Four power wires leave a servo motor through a small plastic block on its top. Inside the block, this part closes the way round the wires.

1. During manufacture, liquid resin rises into the block from below at low pressure. None may pass this part.
2. In service it keeps oil mist and splashes out along the wires.
3. The room for it is 4 mm high. It measures 15.9 x 6.3 mm at the bottom and 15.8 x 6.2 mm under the block's roof, with rounded corners.
4. The wires are 2.3 mm in diameter and stand in one row along the room, 2 and 6 mm to each side of its middle. The row lies 0.35 mm off the room's centre line.
5. It goes in from below, before the wires are threaded.

We need 20,000 a year.

One piece has to seal against both the block's walls and four wires, so it is made of rubber and larger than its room. Nitrile stands the oil.

The block of rubber is 16.2 x 6.8 mm at its foot and 4 mm high, which presses it on the walls all round by 0.3 mm in length and 0.5 mm in width. It fills the room's height exactly, so the resin pushes it against the roof and cannot lift it further.

The four holes are 2.0 mm for 2.3 mm wires, which makes them grip and seal while the wires can still be pushed through. They follow the row, 0.35 mm off centre.

The sides taper by 0.6° and the upper edges are rounded by 0.6 mm, which leads the bush into the block. It is pressed from a charge of rubber in a cavity whose pins form the holes.

The model, in CadQuery:

```python
"""Power bush. Wider than its room, so that it shuts the resin in while the body is moulded."""

import cadquery as cq

CAST_R = 0.6  # on the bush's upper edges
SHEET_T = 0.5
SHEETS = 100
Z_CORE = 16.9
CORE_L = SHEETS * SHEET_T
OUTER_CHEEK = (11.6, 5.2)
RING_BOARD_T = 0.8
Z_RING_BOARD = Z_CORE + CORE_L + OUTER_CHEEK[1]
POWER_BLOCK, Z_POWER = (19, 10, 12), 73.7  # width, length, height
POWER_WALL, POWER_BUSH_H = 1.8, 4
SQUEEZE = 0.11  # the holes are smaller than the wires by about this share
LEAD_D = 2.3
LEAD_PITCH = 4
LEAD_X = {name: (k - 1.5) * LEAD_PITCH for k, name in enumerate(("V", "W", "U", "PE"))}  # left to right
Z_LEADS = Z_RING_BOARD + RING_BOARD_T + LEAD_D / 2  # the power leads lie on the connection board, potted in the body's resin


def slab(w, l, root, height, angle, radius, at=(0, 0)):
    """A drafted block with round corners, w x l at its root, that rises along z."""
    outline = cq.Sketch().rect(w, l).vertices().fillet(radius)
    return cq.Workplane("XY", origin=(*at, root)).placeSketch(outline).extrude(height, taper=angle)


POWER_ROOM = (POWER_BLOCK[0] - 2 * POWER_WALL + 0.6, POWER_BLOCK[1] - 2 * POWER_WALL, POWER_BLOCK[2] - POWER_WALL)
LEAD_AT = [(x, Z_LEADS - Z_POWER) for x in LEAD_X.values()]


def room(size):
    inside = slab(size[0], size[1], 0, size[2], 0.6, min(1, size[1] / 2 - 0.05))
    return inside.faces(">Z").edges().fillet(min(CAST_R, size[1] / 4))


def lead_hole(d):
    return round(d * (1 - SQUEEZE), 1)


size = (POWER_ROOM[0] + 0.2, POWER_ROOM[1] + 0.4, POWER_BUSH_H)
holes = LEAD_AT
d = LEAD_D

result = (
    room(size)
    .faces(">Z")
    .workplane(origin=(0, 0, 0))
    .pushPoints(holes)
    .hole(lead_hole(d))
)
```
